Three acetal number rings show a pipette's volume. Between each pair, this part passes on the carry: once a turn of one ring, the next moves by one digit, 36°. The rest of the time it must hold that next ring still.
- It turns on a fixed 1.5 mm pin, 11.25 mm from the rings' axis.
- Heights are from the part's lower face. The driven ring has twenty teeth of module 0.8, from -0.1 to 1.0.
- The driving ring has two such teeth from 1.2 to 2.3. Above them, up to 3.5, is a smooth track 17.3 mm across, notched only above the gap between the two teeth. An unbroken digit band follows.
- Two of these parts stack on the pin, in a room 13.8 mm high. The upper one serves rings 6.7 mm higher.
- It moves only a light, greased ring, in damp laboratory air at 15 to 40 °C.
- Each pipette takes two, so 40,000 a year.

Two driving teeth have to move a twenty-tooth ring by two teeth, which is 36°. With eight teeth, the pinion makes exactly a quarter turn each time and always stops in the same attitude.

That allows a lock without extra pieces. Four of the eight teeth are longer. At rest, two of them straddle the driving ring's smooth track, and the pinion can't turn until the notch arrives. The short teeth end at 2.1 mm, 0.2 mm below the track. The long ones end at 3.15 mm, so they overlap it by 0.85 mm and stay under the digit band.

It is moulded in PA6, because the rings are acetal and unlike plastics wear less on each other. PA6 swells in damp air. The two pinions together are 13.4 mm high in a 13.8 mm room, so they could grow 3% before they bind. The 1.7 mm bore leaves 0.1 mm round the pin.

A 3.6 mm hub runs the full 6.7 mm, so the lower pinion carries the upper one at the right height.

CAD program (build123d, mm):

```python
"""Carry pinion. Eight teeth drive; every other one is longer and locks on the drum."""

import math
from build123d import *

MODULE = 0.8
PINION_TEETH = 8
BACKLASH = 0.16
CARRY_T = 1.1
LOCK_T = 1.2
BAND_T = 3.3
GEAR_T = 1.1
COLLAR_T = 0.2                  # a driven ring carries the next on a collar, so that their teeth pass clear
DRUM_T, DRIVEN_T = LOCK_T + BAND_T, GEAR_T + COLLAR_T
RING_PITCH = CARRY_T + DRUM_T + GEAR_T
AXLE_D = 1.5
ON_BASE = (Align.CENTER, Align.CENTER, Align.MIN)


def tooth(teeth, root, tip):
    """One involute tooth on +x, thinned for backlash."""
    pitch_r = MODULE * teeth / 2
    base = pitch_r * math.cos(math.radians(20))

    def flank(radius):
        involute = lambda r: math.tan(math.acos(min(base / r, 1))) - math.acos(min(base / r, 1))
        angle = math.pi / 2 / teeth - BACKLASH / 2 / pitch_r + involute(pitch_r) - involute(radius)
        return radius * math.cos(angle), radius * math.sin(angle)

    with BuildSketch() as sketch:
        with BuildLine():
            Polyline((root - 0.3, 0), flank(root - 0.1), flank(base))
            ThreePointArc(flank(base), flank(pitch_r), flank(tip))
            RadiusArc(flank(tip), (tip, 0), tip)
            mirror(about=Plane.XZ)
        make_face()
    return sketch.sketch


root = MODULE * (PINION_TEETH / 2 - 1.2)
one = tooth(PINION_TEETH, root, MODULE * (PINION_TEETH / 2 + 0.9))
with BuildPart() as part:
    for count, height in ((PINION_TEETH, DRIVEN_T + CARRY_T - 0.3), (PINION_TEETH // 2, DRIVEN_T + CARRY_T + LOCK_T - 0.45)):
        with BuildSketch():
            Circle(root)
            with PolarLocations(0, count, start_angle=45):
                add(one)
        extrude(amount=height)
    Cylinder(1.8, RING_PITCH, align=ON_BASE)
    Hole(AXLE_D / 2 + 0.1)

result = part.part
```
